This part houses a robot vacuum's main roller and lets it float. Origin on the floor under the robot's centre, y aft, all in mm.

- **Roller:** axis at y -22, z 20; bristles to radius 20.5; x -76.5 to 69.5. The drive's key reaches 9 into its end at x 69.5, so it comes out downward with the cap's end first: it swings 12 degrees, then slides off the key.
- **Drive, on the face at x 77:** 15.6 boss on the roller's axis, 5.2 spigot at y -37.5, z 26.6, and 2.9 screws at (y, z) = (-14, 45.5) and (3.6, 8.8).
- **Bearing cap, x -79:** 12 wide, slides up from below.
- **Pivot:** y -70, z 35. Your end lies in a 4.3 slot at x -84; the drive carries the other end. The swing is 6 degrees up.
- **Rest:** a chassis rib, top at z 17.2, y 7.4 to 9, x -8 to 26.
- **Dirt outlet:** toward a bin inlet at y 24, x -8 to 26, z 25.5 to 41, through a rubber sleeve.
- **Guard:** four hooks at x ±50, 24.4 from the roller's axis, catching at z 12.9.

A jam gives 0.2 N·m. 100,000 a year.

Dirt has to follow the roller round to the outlet, so the body is a close arch: inner radius 21.5 mm, 1 mm clear of the bristles, with a 1.8 mm wall. Its skirts flare downward and release from the mould.

A throat of 34 × 19 mm leads aft to y 16, where the sleeve slips on. Its underside settles on the chassis rib, which sets the lowest position. As drawn, the throat's draft leaves 0.3 mm above the rib, so the roller comes to rest 0.2 mm lower than drawn.

Both end walls have slots open at the bottom, one for the bearing cap and one for the drive's boss. The roller can then be swung down at the cap's end and drawn off the drive's key, without unscrewing the drive.

The pivot arm is an extension of the end wall at x -79, with a 4 mm journal. It is 3 mm thick at the skirt's foot, and its draft leaves 2.4 mm at the pivot. Lugs at x ±50, up to z 13, hold the guard's hooks.

It is moulded in ABS. Slides form the throat, the pivot and the drive's face, so one piece places all three. The far end of the pivot and the roller's driven end lie in the drive, and are in line only as closely as its spigot and screws hold it.

CAD program (OpenSCAD, mm):

```openscad
// Roller carrier.

$fn = 96;

eps = 0.01;
WALL = 2.0;
DRAFT = 0.6;
PILOT = 2.4;  // thread-forming screws
PINION = 12;
COARSE = 0.8;
ROLLER_Y = -22;
ROLLER_R = 20;
ARCH_R = 23.3;
CARRIER_Z = 5.8;
CARRIER_X0 = -79;
CARRIER_X1 = 77;
PIVOT_Y = -70;
PIVOT_Z = 35;
PIVOT_D = 4;
SADDLE = -84;
ROLLER_TEETH = [18, 54, 30];  // motor pinion, cluster wheel, drive gear
ROLLER_SLOPE = 23;
CARRIER_SCREWS = [[-14, 45.5], [3.6, 8.8]];  // y, z
THROAT_X0 = -8;
THROAT_X1 = 26;
THROAT_Z0 = 19;
THROAT_Z1 = 38;
THROAT_Y = 16;
GUARD_HOOKS = [-50, 50];

ARM_UNDERSIDE = [  // of the carrier's pivot arm
    [PIVOT_Y - 3.9, PIVOT_Z - 3.5],
    [ROLLER_Y - 24.9, 19],
    [ROLLER_Y - 24.1, CARRIER_Z]
];
PIN_REACH = COARSE * (PINION + ROLLER_TEETH[2]) / 2;
ROLLER_PIN_AT = [ROLLER_Y - PIN_REACH * cos(ROLLER_SLOPE),
                 ROLLER_R + PIN_REACH * sin(ROLLER_SLOPE)];

// A profile in (y, z), extruded from x0 to x1
module along_x(x0, x1) {
    translate([x0, 0, 0])
        rotate([90, 0, 90])
            linear_extrude(x1 - x0)
                children();
}

module rod(d, at, x0, x1) {
    along_x(x0, x1) translate(at) circle(d = d);
}

// The band round two circles [x, y, radius]
module band(a, b) {
    hull()
        for (c = [a, b])
            translate([c[0], c[1]]) circle(c[2]);
}

module above(foot) {
    translate([-90, foot]) square([180, 90 - foot]);
}

// The carrier's section: round over the roller, with skirts that flare down to foot.
module arch(r, foot) {
    intersection() {
        band([ROLLER_Y, ROLLER_R, r], [ROLLER_Y, ROLLER_R - 60, r + 60 * tan(1)], $fn = 180);
        above(foot);
    }
}

// Everything between x0 and x1, true to size at CARRIER_Z and narrowing upward by the draft
module span(x0, x1) {
    low = -tan(DRAFT);
    high = (60 - CARRIER_Z) * tan(DRAFT);
    translate([0, 90, 0])
        rotate([90, 0, 0])
            linear_extrude(180)
                polygon([
                    [x0 + low, CARRIER_Z - 1], [x1 - low, CARRIER_Z - 1],
                    [x1 - high, 60], [x0 + high, 60]
                ]);
}

// Narrows from y = start to y = end by the draft
module throat(grown, start, end) {
    length = abs(end - start);
    r = 2 + grown;
    hull()
        for (x = [THROAT_X0 + 2, THROAT_X1 - 2], z = [THROAT_Z0 + 2, THROAT_Z1 - 2])
            translate([x, start, z])
                rotate([end > start ? -90 : 90, 0, 0])
                    cylinder(h = length, r1 = r, r2 = r - length * tan(DRAFT));
}

module arm() {
    r = 2;
    lean = atan2(0.2, 7);
    centre = [PIVOT_Y - 3.7 - r * tan(lean) + r / cos(lean), PIVOT_Z + 3.5 - r];
    polygon(concat(
        [[ROLLER_Y - 20, CARRIER_Z], [ROLLER_Y - 12, PIVOT_Z + 3.5]],
        [for (i = [0:24])
            let (a = 90 + i * (90 - lean) / 24)
            centre + r * [cos(a), sin(a)]],
        ARM_UNDERSIDE
    ));
}

module hook_lug() {
    h = 13 - CARRIER_Z;
    w = 2 * ARCH_R + 2;
    inset = h * tan(DRAFT);
    linear_extrude(h, scale = [1 - 2 * inset / 12, 1 - 2 * inset / w])
        square([12, w], center = true);
}

module boss(y, z) {
    intersection() {
        along_x(CARRIER_X1 - 12, CARRIER_X1)
            intersection() {
                band([y, z, 3], [y - 1, z - 9, 4.2]);
                above(CARRIER_Z);
            }
        span(CARRIER_X1 - 10.6, 90);
    }
}

module slot(x0, x1, half) {
    along_x(x0, x1)
        band([ROLLER_Y, ROLLER_R, half], [ROLLER_Y, 0, half + 0.25]);
}

difference() {
    union() {
        // shell and pivot arm
        intersection() {
            span(CARRIER_X0, 90);
            union() {
                along_x(-90, CARRIER_X1) arch(ARCH_R, CARRIER_Z);
                intersection() {
                    along_x(-90, 0) arm();
                    span(-100, CARRIER_X0 + 3);
                }
            }
        }
        throat(1.8, ROLLER_Y, THROAT_Y);

        // lugs for the guard's hooks, and bosses for the gear case
        for (x = GUARD_HOOKS)
            translate([x, ROLLER_Y, CARRIER_Z]) hook_lug();
        for (s = CARRIER_SCREWS)
            boss(s[0], s[1]);

        // pivot
        rod(6, [PIVOT_Y, PIVOT_Z], SADDLE + 1.3, CARRIER_X0 + 1.5);
        rod(PIVOT_D, [PIVOT_Y, PIVOT_Z], SADDLE - 2.5, CARRIER_X0);
    }

    // inside of the shell
    intersection() {
        along_x(-90, 90) arch(ARCH_R - 1.8, CARRIER_Z - 1);
        span(CARRIER_X0 + WALL, CARRIER_X1 - 1.7);
    }
    throat(0, THROAT_Y + eps, ROLLER_Y);

    // deep holes, which narrow from their mouths by the draft of their core pins
    for (s = CARRIER_SCREWS)
        translate([CARRIER_X1 + eps, s[0], s[1]])
            rotate([0, -90, 0])
                cylinder(h = 8.6 + eps, r1 = PILOT / 2, r2 = PILOT / 2 - 8.6 * tan(DRAFT));
    rod(5.4, ROLLER_PIN_AT, CARRIER_X1 - 3, CARRIER_X1 + eps);

    // slots for the end cap and the drive's boss
    slot(CARRIER_X0 - 1, CARRIER_X0 + 4, 6.1);
    slot(CARRIER_X1 - 4, CARRIER_X1 + 1, 8.2);
}
```
